A gas spring balances the microscope's arm. One end needs an anchorage on the arm's frame, which is a flat aluminium plate 10 thick. Design that anchorage; 250 a year.

Datum is the plate's face at the spring's pin.
- The pin is a shoulder screw with an M8 thread, 9 long. A spacer 16 across and 5.3 high goes under the eye.
- The eye is 18 across and 10 thick. Its middle must lie 24.5 above the plate, level with the spring's other end, and 10.5 above the face that the pin is screwed to.
- The spring's 8 mm neck leaves the eye parallel to the plate, along the arm. The spring's tube, 22 across, begins 24 from the pin's axis.
- A welded channel covers the plate here. The part is put in through an opening in its roof, 48 along the arm and 44 across.

Count on 750 N along the arm. The spring pushes all the time, so nothing may work loose.

The plate is too low for the pin: the eye's height leaves 24.5 − 10.5 = 14 mm to fill. A solid aluminium block of that height does it, milled all round, with an M8 thread in its middle. The thread is deeper than the pin's 9 mm, so the pin seats on its shoulder.

The push acts 24.5 above the plate and tries to tip the block along the arm: 750 × 0.0245 = 18 N m. So the block is long in that direction, 44 by 20, with one M6 screw at each side of the pin, 30 apart. Tipping about its end, the far screw takes about 480 N, which is little for an M6.

Length also has a limit: 44 passes the 48 opening with 2 mm at each end. The block also stops short of the spring's tube, which reaches 0.5 mm below the block's top. The screws have low button heads, 3.3 high, so the spring's neck passes over them, and they clear the spacer by 1.7 mm.

The eye turns on the pin whenever the arm swings, so the pin and both screws go in with thread locker.

CAD program (build123d, mm):

```python
"""Spring block, drawn in its place on the arm: the plate's face is at z = 84, the pin's axis at x = 0, y = 340, and y runs along the arm."""

from typing import NamedTuple
from build123d import *

ARM_FRAME_Z = (74, 84)
ANCHOR_Z = (88, 98)
SCOPE_SPRING_AT = 340
CLEARANCE = {3: 3.4, 4: 4.5, 5: 5.5, 6: 6.6, 8: 9}
COUNTERBORE = {3: 6.5, 4: 8, 5: 10, 6: 11, 8: 15}
CAP = "ISO4762"
BUTTON = "ISO7380"
LOW, HIGH, CUT = (Align.CENTER, Align.CENTER, Align.MIN), (Align.CENTER, Align.CENTER, Align.MAX), Mode.SUBTRACT
UP = (0, 0, 1)


def place(origin, z=UP, x=None):
    return Plane(origin, x_dir=x, z_dir=z).location


def grid(xs, ys):
    return [(x, y) for x in xs for y in ys]


def both(size, middle=0):
    return middle - size / 2, middle + size / 2


class Screws(NamedTuple):
    """Like screws: each seat is where a head bears, with the shank along its -z; grip is what they clamp."""
    d: int
    length: int
    grip: float
    seats: list
    head: str = CAP

    def at(self, *frames):
        return self._replace(seats=[frame * seat for frame in frames for seat in self.seats])

    def only(self, first, last):
        return self._replace(seats=self.seats[first:last])


def seats(direction, level, spots):
    """Seats that face along a main axis at that level; spots give the other two coordinates, in the order x, y, z."""
    k = [abs(v) for v in direction].index(1)
    return [place((*spot[:k], level, *spot[k:]), direction) for spot in spots]


def clear(screws, sink=0):
    """Clearance holes, and counterbores if the heads are sunk."""
    with Locations(*[seat * Pos(0, 0, 0.5) for seat in screws.seats]):
        Cylinder(CLEARANCE[screws.d] / 2, screws.grip + 1, align=HIGH, mode=CUT)
    if sink:
        with Locations(*screws.seats):
            Cylinder(COUNTERBORE[screws.d] / 2, sink, align=LOW, mode=CUT)


EYE_PIN = Screws(8, 9, 0, [Location()])
SPRING_BLOCK_SCREWS = Screws(6, 20, 14, seats(UP, ANCHOR_Z[1], grid([0], both(30, SCOPE_SPRING_AT))), BUTTON)

with BuildPart() as spring_block:
    with BuildSketch(Plane.XY.offset(ARM_FRAME_Z[1])):
        with Locations((0, SCOPE_SPRING_AT)):
            RectangleRounded(20, 44, 4)
            Circle(EYE_PIN.d / 2, mode=CUT)
    extrude(amount=ANCHOR_Z[1] - ARM_FRAME_Z[1])
    clear(SPRING_BLOCK_SCREWS)

result = spring_block.part
```
